Front half of a toy robot's head, which a child turns by hand. Datum: turning axis, seam plane, torso's top face (z = 0). Sizes in mm.

- Torso: 16.15 hole in a 1.6 roof. Below it, stop faces 8.08 either side of the middle must end the turn at ±30°. A rubber pad rubs the neck's front. On the roof stands a ring, 29 across and 1.7 high, with a 20.6 seat inside.
- Rear half: 2.3 screws from behind at x ±19.5, z 16 and 42, meeting at the seam.
- Ears: seats 31.9 from the middle at z 29.5; 8.4 square necks, with lips 1.75 inside the seats.
- Visor: 54 wide, z 4.5 to 51.1. Its 5.8 wide tabs at z 4.5 and 51.1 catch 13.4 ahead of the seam.
- Lamp board: 35 × 33, centred at z 27.5, back face 19.5 ahead; 2 mm screws at x ±13.2, z 18; rear plug at z 38, whose four wires come up through the neck.
- Twist 0.45 N m; indoor use, parcel drops.
- 100,000 a year.

Everything here can face the seam or the visor, so I mould the half in ABS and draw it straight forward, with 1.6 mm walls but for the rim round the visor and a ring over the neck. ABS takes the parcel drop and holds tapping screws.

The neck is a 16 mm journal. A 21 mm flange under the torso's roof keeps the head on, and a 20 mm one rests above it. Together with the head's floor, the upper one makes a solid ring about 3.5 mm thick. It may sink, but only inside the head and in the torso's seat, where it doesn't show. A 4 mm wide lug at 12 mm radius meets the stops. At 30° its lever is 12 × cos 30° = 10.4 mm, so the twist puts 450 / 10.4 = 43 N on it.

A wall from 13.4 to 15 mm ahead of the seam closes the face pocket. The visor's tabs hook behind it through two slots. Posts 4.5 mm high carry the lamp board, and a 13 × 7 mm window passes its plug.

Four bosses end at the seam for the rear screws. Each flank has a flat and half a square opening, so the ears are trapped when the head closes. Ridges and rivet heads are moulded on.

A solid rim round the face pocket would be about 6 mm thick over the visor and 4 mm beside it at the pocket's floor, against 1.6 mm in the plain shell, and it would sink where it shows. So grooves from the seam side core it. They leave the shell its 1.6 mm, and the pocket a wall of 1.6 mm over the visor and 1.2 mm beside it. Where shell and pocket wall meet, and at the visor's upper corners, the rim is still up to 3 mm thick, and a faint sink may show there. Solid ridges, up to 2.2 mm high on the 1.6 mm wall, would make it 3.8 mm thick and sink as well. So the hollow follows them from the seam side, and leaves about 1.6 mm.

CAD program (CadQuery, mm):

```python
"""Helmet front. It faces -y from the seam at y = 0; the torso's top face, the brief's z = 0, is at z = 238 here."""

import math
import cadquery as cq

WALL = 1.6
FLANK = 3  # degrees that a shell's flanks lean in from the seam
DRAFT = 0.7  # degrees on bosses, ribs and bores

BIG = dict(size=2.3, pilot=1.85, boss=4.6)
SMALL = dict(size=2.0, pilot=1.62, boss=4.0)
HEAD_ROWS = [(240, 13, 15.5, 11), (242.5, 21.3, 24.3, 17), (249, 28.4, 30, 22.6), (258, 32.2, 33.2, 27.2), (268, 33, 33.6, 29.5), (279, 31.3, 31.4, 29.4), (288, 27, 25.6, 25.4), (294, 20, 17.8, 18.4), (296.9, 11, 9.3, 10)]
HEAD_FULL = 2.55
CRESTS = [(66, 6.5, 2), (47, 6, 2.2), (31, 4.5, 1.2)]  # slope from the ears' axis, radius, height
CREST_RISE = [(0, 1), (7, 0.95), (13, 0.8), (18, 0.45), (22, -0.1)]  # from the seam, in shares of that height
RIVETS, RIVET = [(28.9, 263), (28.8, 259.5), (28.3, 256), (27.4, 252)], 2
VISOR = [(0, 289.6, 100), (23.6, 287.3, 9), (28, 266, 60), (25.3, 248, 9), (0, 239.4, 55)]
VISOR_TOP, VISOR_CHIN, VISOR_LAND = 289.1, 242.5, 1
FACE_FLOOR = -15
POCKET_WALL = 1.2
FACE_BLOCK = [(0, 290, 100), (23.6, 287.7), (28, 266, 60), (25.6, 250), (40, 250), (40, 230)]  # the visor's outline, 0.4 higher on top; below the cheeks the rim is thin and needs no groove
VISOR_TAB = 3
HEAD_SCREWS = [(x, z) for x in (-19.5, 19.5) for z in (254, 280)]
EAR_Z = 267.5
EAR_SEAT = 31.9
EAR_NECK = 8.4
NECK = 16
NECK_FLANGE = 21
NECK_LUG = (12, 2)
FACE_Z = 265.5
FACE_HIGH = 16.5
FACE_Y = -19.5
FACE_SCREWS = [(-13.2, 256), (13.2, 256)]
FACE_PLUG = (0, 276)
TORSO_TOP = 238


def sin(angle):
    return math.sin(math.radians(angle))


def cos(angle):
    return math.cos(math.radians(angle))


def tan(angle):
    return math.tan(math.radians(angle))


def oval_section(half, high, full=2.5):
    """Half an oval; full is 2 for an ellipse and more for a squarer one."""
    quarter = [(cos(a) ** (2 / full), sin(a) ** (2 / full)) for a in (9, 23, 38, 52, 67, 81)]
    right = [(half, 0), *((half * c - high * s * (1 - s) * tan(FLANK), high * s) for c, s in quarter), (0, high)]
    return [(-u, v) for u, v in right if u] + right[::-1]


def pole_curve(poles):
    """The cubic spline with evenly spaced knots that has these poles."""
    second = (poles[1] * 3 + poles[2] * 7 + poles[3] * 2) * (1 / 12)
    inner = [(a + b * 4 + c) * (1 / 6) for a, b, c in zip(poles[2:-2], poles[3:-2], poles[4:-2])]
    last_but_one = (poles[-2] * 3 + poles[-3] * 7 + poles[-4] * 2) * (1 / 12)
    points = [poles[0], second, *inner, last_but_one, poles[-1]]
    tangents = [(poles[1] - poles[0]) * 3, (poles[-1] - poles[-2]) * 3]
    return cq.Edge.makeSpline(points, tangents=tangents, parameters=[float(k) for k in range(len(points))], scale=False)


def head_skin(inset=0.0):
    """The front half of the head lofted through its rows, standing on the seam plane; inset shrinks it by a wall."""
    slope = {0: tan(2), len(HEAD_ROWS) - 1: -tan(2)}
    net = [
        [cq.Vector(u, -v, z + slope.get(i, 0) * v) for u, v in oval_section(half, front, HEAD_FULL)]
        for i, (z, half, front, _) in enumerate(HEAD_ROWS)
    ]
    count, width = len(net), len(net[0])
    facing = {
        (i, j): (net[i + 1][j] - net[i][j + 1]).cross(net[i + 1][j + 1] - net[i][j]).normalized()
        for i in range(count - 1)
        for j in range(width - 1)
    }

    def sunk(i, j):
        normals = [facing[k, m] for k in (i - 1, i) for m in (j - 1, j) if (k, m) in facing]
        end = inset if i == 0 else -inset
        move = cq.Vector(0, 0, 0)
        for _ in range(25):
            step = cq.Vector(0, 0, 0)
            for n in normals:
                step = step + n * ((inset - n.dot(move)) / len(normals))
            move = move + step
            y = move.y if 0 < j < width - 1 else 0.0
            z = end - slope[i] * y if i in slope else move.z
            move = cq.Vector(move.x, y, z)
        return net[i][j] + move

    curves = [pole_curve([sunk(i, j) for j in range(width)] if inset else net[i]) for i in range(count)]
    sections = [cq.Wire.assembleEdges([c]) for c in curves]
    walls = [face for face in cq.Solid.makeLoft(sections).Faces() if face.geomType() != "PLANE"]
    ends, chords = [], []
    for c in (curves[0], curves[-1]):
        chord = cq.Edge.makeLine(c.startPoint(), c.endPoint())
        chords.append(chord)
        ends.append(cq.Face.makeFromWires(cq.Wire.assembleEdges([c, chord])))
    seam = [edge for face in walls for edge in face.Edges() if abs(edge.positionAt(0.5).y) < 1e-4]
    back = cq.Face.makeFromWires(cq.Wire.assembleEdges([*seam, *chords]))
    return cq.Solid.makeSolid(cq.Shell.makeShell([*walls, *ends, back])).fix()


outside = head_skin()


def turned(at, *steps):
    """A body of revolution about a line toward -y, with the closed profile steps (distance from the seam, diameter)."""
    plane = cq.Plane((at[0], 0, at[1]), (1, 0, 0), (0, 0, -1))
    return cq.Workplane(plane).polyline([(d / 2, h) for h, d in steps]).close().revolve(360, (0, 0, 0), (0, 1, 0))


def post(at, diameter, start, end, draft=0.0):
    """A round post of that diameter at start, which widens toward end by draft."""
    return turned(at, (start, 0), (start, diameter), (end, diameter + 2 * abs(end - start) * tan(draft)), (end, 0))


def outline(corners, height, grow=0.0):
    """A closed outline through corners (x, z) or (x, z, radius), moved outward by grow."""
    flat = [cq.Vector(c[0], c[1], 0) for c in corners]
    turn = math.copysign(1, sum(p.cross(q).z for p, q in zip(flat, flat[1:] + flat[:1])))
    marks = []
    for k, corner in enumerate(corners):
        into, out = (flat[k] - flat[k - 1]).normalized(), (flat[(k + 1) % len(flat)] - flat[k]).normalized()
        point = flat[k] + (into + out).cross(cq.Vector(0, 0, 1)) * (turn * grow / (1 + into.dot(out)))
        if len(corner) > 2 and corner[2]:
            radius = max(corner[2] + grow * math.copysign(1, turn * into.cross(out).z), 0.1)
            half = into.getAngle(out) / 2
            back, inward = radius * math.tan(half), (out - into).normalized()
            marks.append([point - into * back, point + inward * (radius / math.cos(half) - radius), point + out * back])
        else:
            marks.append([point])
    path = cq.Workplane("XZ", origin=(0, -height, 0)).moveTo(marks[0][0].x, marks[0][0].y)
    for k, mark in enumerate(marks):
        if k and (mark[0] - marks[k - 1][-1]).Length > 1e-6:
            path = path.lineTo(mark[0].x, mark[0].y)
        if len(mark) == 3:
            path = path.threePointArc((mark[1].x, mark[1].y), (mark[2].x, mark[2].y))
    return path.close().val()


def slab(corners, start, end, draft, grow=0.0):
    """An outline drawn out from start to end, widening by draft."""
    return cq.Solid.makeLoft([outline(corners, start, grow), outline(corners, end, grow + abs(end - start) * tan(draft))], True)


def oblong(a0, a1, b0, b1):
    return [(a0, b0), (a1, b0), (a1, b1), (a0, b1)]


def both_sides(corners):
    """A whole outline from the corners of its right half."""
    return [*corners, *((-a, *rest) for a, *rest in corners[::-1] if a)]


def taper(length):
    """What a diameter gains by draft over that length."""
    return 2 * abs(length) * tan(DRAFT)


def screw_boss(at, screw, length=22):
    """A boss for a tapping screw, with a lead-in; it is cored down to the shell."""
    return turned(
        at,
        (0, screw["size"] + 0.1),
        (0.4, screw["pilot"]),
        (length, screw["pilot"] - 0.8 * taper(length)),
        (length, screw["boss"] + taper(length)),
        (0.3, screw["boss"]),
        (0, screw["boss"] - 0.6),
    )


def flange(diameter, low, high, reach=25):
    """The front half of a round flange that lies across the parting, with draft on both faces."""
    fall = reach * tan(DRAFT)
    room = (
        cq.Workplane("YZ", origin=(-60, 0, 0))
        .polyline([(0, low), (-reach, low + fall), (-reach, high - fall), (0, high)])
        .close()
        .extrude(120)
    )
    return cq.Workplane("XY", origin=(0, 0, low - 1)).circle(diameter / 2).extrude(high - low + 2).intersect(room)


def on_helmet(start, way):
    """Where a ray from inside leaves the helmet."""
    ray = cq.Edge.makeLine(start, start + way * 60)
    return max((v.Center() for v in ray.intersect(outside).Vertices()), key=lambda point: point.dot(way))


def crest(slope, radius, high, inset=0.0):
    """A rounded ridge that runs over the helmet from the seam, and dies out toward the brow; inset shrinks it by a wall."""
    way = cq.Vector(cos(slope), 0, sin(slope))
    rings = []
    for reach, share in CREST_RISE:
        centre = on_helmet(cq.Vector(0, -max(reach, 0.01), EAR_Z), way) + way * (share * high - radius - 0.03 * reach)
        wall = inset * (1 + 0.01 * reach)  # more where the ridge slopes, to keep the thickness square to it
        plane = cq.Plane((centre.x, -reach, centre.z), (-way.x, 0, -way.z), (0, 1, 0))
        rings.append(cq.Workplane(plane).circle(radius - wall).val())
    return cq.Solid.makeLoft(rings)


def rivet(x, z):
    level = -on_helmet(cq.Vector(x, -0.1, z), cq.Vector(0, -1, 0)).y
    return cq.Workplane("XZ", origin=(x, 2.5 - level, z)).circle(RIVET / 2).extrude(2.9).faces("<Y").edges().fillet(0.8)


def helmet_form(skin, inset=0.0):
    """The helmet with the flats for the ears, and its neck."""
    roof, seat = TORSO_TOP - WALL - 0.45, EAR_SEAT - inset
    near, far = seat + tan(DRAFT), seat - 40 * tan(DRAFT)
    flats = (
        cq.Workplane("XY", origin=(0, 0, EAR_Z - 60))
        .polyline([(-near, 1), (near, 1), (far, -40), (-far, -40)])
        .close()
        .extrude(120)
    )
    form = cq.Workplane(obj=skin).intersect(flats)
    form = form.union(flange(NECK - 2 * inset, roof - WALL + inset, HEAD_ROWS[0][0] + 3))
    if not inset:
        form = form.union(flange(NECK_FLANGE, roof - WALL, roof))
        form = form.union(flange(NECK_FLANGE - 1, TORSO_TOP + 0.05, HEAD_ROWS[0][0] + 1))
    return form


def crests(inset=0.0):
    return [crest(angle, radius, high, inset) for slope, radius, high in CRESTS for angle in (slope, 180 - slope)]


def visor_rim():
    """What is taken off the helmet's feather edge, to leave a land round the visor."""
    land = outline(both_sides(VISOR), 0.1, VISOR_LAND)
    points = [on_helmet(land.positionAt(k / 28), cq.Vector(0, -1, 0)) for k in range(28)]
    edges = [
        cq.Edge.makeSpline([p + cq.Vector(p.x, 0, p.z - FACE_Z) * share for p in points], periodic=True)
        for share in (-0.1, 0.05)
    ]
    return cq.Solid.extrudeLinear(cq.Face.makeRuledSurface(*edges), cq.Vector(0, -20, 0))


reach, radius = NECK_LUG
roof = TORSO_TOP - WALL - 0.6

helmet = helmet_form(outside).cut(visor_rim())
for ridge in crests():
    helmet = helmet.union(ridge)
for x, z in RIVETS:
    helmet = helmet.union(rivet(x, z)).union(rivet(-x, z))

lug_start = NECK / 2 + radius - 0.8
lug = (
    cq.Workplane("XY", origin=(0, -(lug_start + reach) / 2, roof - 1.3))
    .slot2D(reach - lug_start + 2 * radius, 2 * radius, 90)
    .extrude(1.3)
    .intersect(cq.Workplane(obj=slab(oblong(-9, 9, roof - 1.35, roof + 0.05), 7.5, 16, -DRAFT)))
)
helmet = helmet.union(lug)

room = helmet_form(head_skin(WALL), WALL)
for ridge in crests(WALL):  # the hollow follows the ridges
    room = room.union(ridge)
# what the hollow leaves standing for the face pocket's floor and wall; the grooves round it core the rim
room = room.cut(slab(both_sides(FACE_BLOCK), -FACE_FLOOR - WALL, 45, DRAFT, POCKET_WALL))
for at in HEAD_SCREWS:
    room = room.cut(screw_boss(at, BIG))
for at in FACE_SCREWS:
    room = room.cut(post(at, SMALL["boss"], -FACE_FLOOR - 3.5, 20, DRAFT))
helmet = helmet.cut(room)

# the visor's pocket, and the openings for the ears and the neck
helmet = helmet.cut(slab(both_sides(VISOR), -FACE_FLOOR, 45, DRAFT))
ear = EAR_NECK + 0.1
helmet = helmet.cut(cq.Workplane("XY", origin=(0, 0, EAR_Z)).pushPoints([(34, 0), (-34, 0)]).box(12, ear, ear))
helmet = helmet.cut(cq.Workplane("XY", origin=(0, 0, 230)).circle((NECK - 2 * WALL - 3) / 2).extrude(TORSO_TOP - 230))

for at in FACE_SCREWS:
    helmet = helmet.union(post(at, SMALL["boss"] + 0.4, -FACE_Y, -FACE_FLOOR, 2))
helmet = helmet.union(slab(oblong(-8, 8, FACE_Z + FACE_HIGH - 1.4, FACE_Z + FACE_HIGH - 0.2), -FACE_Y, -FACE_FLOOR, 1))
for at in FACE_SCREWS:
    helmet = helmet.cut(post(at, SMALL["pilot"] - 0.1, 5, 22, 0.6))

# slots for the visor's tabs, 0.15 larger all round, and the face's plug
for edge, way in ((VISOR_TOP, 1), (VISOR_CHIN, -1)):
    near, far = 0.25 - 0.15, 1.45 + 4 * 0.15
    slot = cq.Workplane("XZ", origin=(0, -12, edge - way * (near + far) / 2)).rect(2 * (VISOR_TAB + 0.15), far - near).extrude(4)
    helmet = helmet.cut(slot)
plug = cq.Workplane("XZ", origin=(FACE_PLUG[0], -12, FACE_PLUG[1])).rect(13, 7).extrude(4).edges("|Y").fillet(1)
helmet = helmet.cut(plug)

result = helmet
```
